- Holds the rear eye of the actuator that extends a robot's telescopic boom. It must come out from the left without opening the boom.
- Datum: outer face of the left boom plate; depths run inward.
- Plate: 4.76 mm thick, reamed 19 mm.
- Actuator eye: from 51.1 to 69.1 mm, bore 10.05 mm. It should stay centred.
- Far socket: reamed 10 mm, from 69.3 to 81.3 mm.
- An 18 mm washer, screwed to the plate 14.9 mm from the pin's axis, closes the outer end. Nothing may stand out under it.
- A shoulder cheek, fixed to the hull, stands 19.9 mm outside the plate, and the pin's way out passes its front edge. The boom swings from 4° below level to 60° above.
- Load: 750 N across the pin, 1,050 N at peak.
- Rain and dust; 40 a year.

The pin has two diameters. The 18.95 mm length fills the plate's bore and runs in to 50.9 mm, where its shoulder keeps the eye 0.2 mm from rubbing. The 9.95 mm length passes the eye and enters the far socket by 10.8 mm, with 1.2 mm left at the bottom.

At 1,050 N the pin is a beam between plate and socket. The socket takes about 840 N on a 14.6 mm lever, so the thin length bends with 12.2 N m, or 126 MPa. Stainless 303 bears that, turns easily and needs only passivating.

The outer end lies flush with the plate, and the washer overlaps it by 3.6 mm. An M5 thread in its centre, 10 mm deep, takes a puller once the washer is off. The boom must then stand between level and 10° up, where the pin passes the shoulder cheek by about 0.5 mm; above 17° the cheek bars its way. Chamfers of 1 mm lead the pin into its bores.

The part in OpenSCAD (millimetres):

```openscad
// Anchor pin. z runs inward from the plate's inner face, so a depth from its outer face is z + 4.76.

$fn = 96;
eps = 0.01;

T5 = 4.76;
INNER_Y = 42;  // outer face of the inner boom
SLIDE_SPACE = 13.3;  // a 12.7 slide asks for 12.7 to 13.5; the paint takes 0.25 and the sawn bars scatter by 0.2
BOOM_Y = INNER_Y + SLIDE_SPACE;  // inner face of the outer boom
EYE_D = 10;
LUG_WIDTH = 18;
ANCHOR_LENGTH = BOOM_Y - LUG_WIDTH / 2 - 0.2;
ANCHOR_SEAT = 19;

// pulls out to the left
SEAT_R = (ANCHOR_SEAT - 0.05) / 2;
EYE_R = (EYE_D - 0.05) / 2;
PIN_END = BOOM_Y + 20;
CHAMFER = 1;

// for a puller
TAP_D = 5;
TAP_DEPTH = 10;

// The sketch that is revolved about z into a turned piece.
module half_section() {
    polygon([
        [0, -T5],
        [SEAT_R - CHAMFER, -T5],
        [SEAT_R, -T5 + CHAMFER],
        [SEAT_R, ANCHOR_LENGTH - CHAMFER],
        [SEAT_R - CHAMFER, ANCHOR_LENGTH],
        [EYE_R, ANCHOR_LENGTH],
        [EYE_R, PIN_END - CHAMFER],
        [EYE_R - CHAMFER, PIN_END],
        [0, PIN_END]
    ]);
}

module anchor_pin() {
    difference() {
        rotate_extrude() half_section();

        // A blind hole ends flat.
        translate([0, 0, -T5 - eps])
            cylinder(d = TAP_D, h = TAP_DEPTH + eps);
    }
}

anchor_pin();
```
